Output of a robot joint, between its gear and the next link. Heights run from the seam with that link toward the gear.

- Gear: output face at 12 mm, with a 110 mm rim to centre on. Sixteen M5 class 12.9 screws on a 100 mm circle, heads on the seam's side; a 3 mm clocking dowel on that circle, 11.25° from a screw.
- Lip seal for a 115 mm shaft, from 9.5 to 15.5 mm.
- A wire tube, 22.02 mm outside and 19 mm inside, is held fast from 8 to 12 mm.
- Next link: face at −0.2 mm, with twenty radial V pockets, 30° flanks, 1.8 mm deep, one 3 mm wider.
- A two-part clamp grips a rim of 61 mm radius, whose edge ends 2.8 mm from the seam, with a 30° back.
- Carries 340 N m of tilt at work, and 790 N m of torque when the brake catches. The base joint has the same flange, which takes the 790 N m of the shoulder's brake as tilt.
- 2,000 a year.

Nearly every surface is round, so the flange is turned; teeth and holes are then milled. At a preload of about 10 kN, an M5 head presses its seat with some 300 MPa. That would yield 6061, so the flange is 7075-T6.

A 5 mm web takes the screws, with their heads sunk in a recess on the seam's side. Friction carries the torque: 790 N m at 50 mm radius is 990 N a screw, which needs 6.6 kN of clamping at a friction of 0.15. As tilt, 790 N m takes 2 kN at most from a screw's 10 kN, and leaves 8 kN. A 4 mm deep lip fits over the gear's rim with 0.04 mm of play, and the dowel only clocks.

The 115 mm neck is the seal's track, hard anodised against wear. Its wall is 2.5 mm beside the recess, where the tilt gives about 14 MPa at work and 32 MPa when the shoulder's brake catches, both little for 7075-T6.

Twenty teeth stand 1.6 mm proud. They bear on their flanks, since the faces stay 0.4 mm apart. The tube presses into a 21.97 mm seat against a 1 mm floor.

The part in CadQuery (millimetres):

```python
"""Shoulder output flange."""

from math import cos, pi, radians, sin, tan
import cadquery as cq

LEAD = 0.5  # lead-in chamfer
EDGE = 0.3
SLIP = 0.04  # play of a spigot, on its diameter
DOWEL_GRIP = 0.02
HUB_GRIP, TUBE_GRIP = 0.02, 0.05  # the encoder rings are pressed on lightly and can be drawn off again; the wire tube stays in its flange
OUTPUT_SEAL_AT = 2
CLEARANCE = 5.5
OUTPUT_SCREWS = 16
OUTPUT_DOWEL_ANGLE = 180 / OUTPUT_SCREWS  # clocks the flange on its gear
TEETH, FLANK, FACE_GAP, POCKET_DEPTH, TOOTH_HEIGHT, KEY_TOOTH = 20, 30, 0.2, 1.8, 1.6, 3
RIM_T = 2.8

tube, passage = 22, 19
out = 88  # origin to the output's seam
band = 15  # width of the flat ring
gear_face = -76
spline_d, spline_pcd = 110, 100
flange_t, seal_w = 5, 6
rim_r = 61  # radius of the V rim
neck_r = spline_d / 2 + 2.5

face, recess = out + gear_face, spline_d / 2
web, lip = face - flange_t, band / 2 + OUTPUT_SEAL_AT + seal_w + 0.5
seat = (tube + HUB_GRIP - TUBE_GRIP) / 2
bore, seal_r = passage / 2, recess + SLIP / 2
corner = 0.8


def v_ridge(r0, r1, top, bottom, extra=0):
    """A radial ridge with 30 degree flanks."""
    apex = -FACE_GAP - POCKET_DEPTH
    upper, lower = ((z - apex) / tan(radians(FLANK)) + extra for z in (top, bottom))
    return (
        cq.Workplane("YZ")
        .workplane(offset=r0)
        .polyline([(-upper, top), (-lower, bottom), (lower, bottom), (upper, top)])
        .close()
        .extrude(r1 - r0)
    )


def face_teeth():
    """Twenty radial ridges with 30 degree flanks; the wide one clocks the connection."""
    tip = FACE_GAP - TOOTH_HEIGHT
    ridge = v_ridge(recess - 2, rim_r + 1, FACE_GAP, tip)
    teeth = v_ridge(recess - 2, rim_r + 1, FACE_GAP, tip, KEY_TOOTH / 2)
    for k in range(1, TEETH):
        teeth = teeth.union(ridge.rotate((0, 0, 0), (0, 0, 1), k * 360 / TEETH))
    ring = cq.Workplane("XY", origin=(0, 0, tip - 1)).circle(rim_r).circle(recess).extrude(2 - tip)
    return teeth.intersect(ring)


flange = (
    cq.Workplane("XZ")
    .moveTo(bore + corner, web)
    .lineTo(recess, web)
    .lineTo(recess, FACE_GAP)
    # From the clamped flange's face over its 30 degree flank to its neck
    .lineTo(rim_r, FACE_GAP)
    .lineTo(rim_r, RIM_T)
    .lineTo(neck_r, RIM_T + (rim_r - neck_r) * tan(radians(FLANK)))
    .lineTo(neck_r, lip - LEAD)
    .lineTo(neck_r - LEAD, lip)
    .lineTo(seal_r + EDGE, lip)
    .lineTo(seal_r, lip - EDGE)
    .lineTo(seal_r, face)
    .lineTo(seat + EDGE, face)
    .lineTo(seat, face - EDGE)
    .lineTo(seat, web + 1)
    .lineTo(bore, web + 1)
    .lineTo(bore, web + corner)
    .threePointArc(
        (bore + corner * (1 - cos(pi / 4)), web + corner * (1 - sin(pi / 4))),
        (bore + corner, web),
    )
    .close()
    .revolve(360, (0, 0, 0), (0, 1, 0))
)

screws = (
    cq.Workplane("XY")
    .polarArray(spline_pcd / 2, 0, 360, OUTPUT_SCREWS)
    .circle(CLEARANCE / 2)
    .extrude(lip)
)
dowel_angle = radians(OUTPUT_DOWEL_ANGLE)
dowel = (
    cq.Workplane("XY")
    .moveTo(spline_pcd / 2 * cos(dowel_angle), spline_pcd / 2 * sin(dowel_angle))
    .circle((3 - DOWEL_GRIP) / 2)
    .extrude(lip)
)

result = flange.cut(screws).cut(dowel).union(face_teeth())
```
